The lead terminal posts of a battery cell pass through O-rings in the lid. Lead corrodes and would ruin the seal, so each post needs a cover for the rings to run on. Depths are from the top of the lead.

- The post is 26 mm across, tapering to 23 mm over its top 4 mm. It has five grooves, 4 mm wide and 1 mm deep, at 8 mm pitch from 9 mm down. A shoulder 33.4 mm across lies at 50 mm.
- Two O-rings, 29.7 mm bore and 3.5 mm cord, sit in a 35.6 mm well, 24.5 to 33.9 mm down. They need 20% squeeze and a surface without a seam.
- The rings are pushed on from above.
- A collar with a 30.1 mm bore guides the post 11.5 mm down.
- As its plates grow, the positive post rises 10 mm in 15 years, against about 140 N of drag.
- Acid must not creep up along the lead.
- Sulphuric acid, -20 to +50 °C.
- 40,000 a year.

Acid has two ways out, past the rings and along the lead, and the sleeve must close both. It is polypropylene, which the acid does not attack, injection moulded directly over the post.

At the rings it is 30 mm across. The cord is then squeezed to (35.6 - 30) / 2 = 2.8 mm, or 20%. The outside has 0.5° of draft and widens downward, so after 10 mm of rise the squeeze is about 22% and has not dropped. This one-way draft lets the whole land be formed in a single cavity, with the parting line at the lower end.

Inside, the plastic fills the five grooves. As it cools it shrinks lengthwise and grips their flanks, and the path along the lead is longer than on a plain post.

The top 4 mm taper from 29.6 to 26 mm, so the 29.7 mm rings start on without being cut. The lower end bears on the post's shoulder, which takes the drag at 140 / (π x (15.2² - 13²)) = 0.7 MPa.

The part in CadQuery (millimetres):

```python
"""Post sleeve. Moulded over the post, so that the O-rings slide on seamless plastic and never on corroded lead."""

from math import radians, tan
import cadquery as cq

RIB_DRAFT = 0.5
EDGE = 0.5
LEAD_IN = 1.5
CASE_H = 471
LID_H = 20
SEAM_Z = CASE_H - LID_H
STRAP_Z = 365
STRAP_H = 17
POST_TOP, POST_D, POST_FOOT_D, POST_DRAFT, POST_NOSE = 486, 30, 34.5, 0.6, 2
POST_H = POST_TOP - STRAP_Z - STRAP_H
SLEEVE_L, CORE_D, MAZE_Z, MAZE_W, MAZE_DEPTH = 50, 26, (-45, -37, -29, -21, -13), 4, 1  # the post can rise by 13
RINGS = 2
RING_ROOM = 4.7
COLLAR_L = 8
WELL_TOP = LID_H - COLLAR_L
WELL_FLOOR = WELL_TOP - LEAD_IN - RINGS * RING_ROOM
SEAL_Z = SEAM_Z + WELL_FLOOR + RING_ROOM


def lean(height, angle):
    return height * tan(radians(angle))


def turned(*points):
    """The solid that an outline of (radius, z) sweeps about z."""
    return cq.Workplane("XZ").polyline(points).close().revolve(360, (0, 0, 0), (0, 1, 0))


def make_post():
    """Under the sleeve, a maze of grooves anchors the plastic and lengthens the way that acid must creep."""
    foot, core, root, flank = POST_FOOT_D / 2, CORE_D / 2, CORE_D / 2 - MAZE_DEPTH, MAZE_DEPTH / 2
    maze = [p for z in MAZE_Z[::-1] for p in ((core, z + MAZE_W), (root, z + MAZE_W - flank), (root, z + flank), (core, z))]
    return turned((0, 0), (core - LEAD_IN, 0), (core, -2 * POST_NOSE), *maze, (core, EDGE - SLEEVE_L),
                  (foot - lean(POST_H - SLEEVE_L, POST_DRAFT), -SLEEVE_L), (0, -SLEEVE_L))


def sleeve_radius(z):
    """At a height above the floor."""
    return POST_D / 2 - lean(z - SEAL_Z, RIB_DRAFT)


nose = 2 * POST_NOSE
sleeve = turned((0, -SLEEVE_L), (sleeve_radius(POST_TOP - SLEEVE_L), -SLEEVE_L), (sleeve_radius(POST_TOP - nose), -nose),
                (POST_D / 2 - POST_NOSE, 0), (0, 0))

result = sleeve.cut(make_post())
```
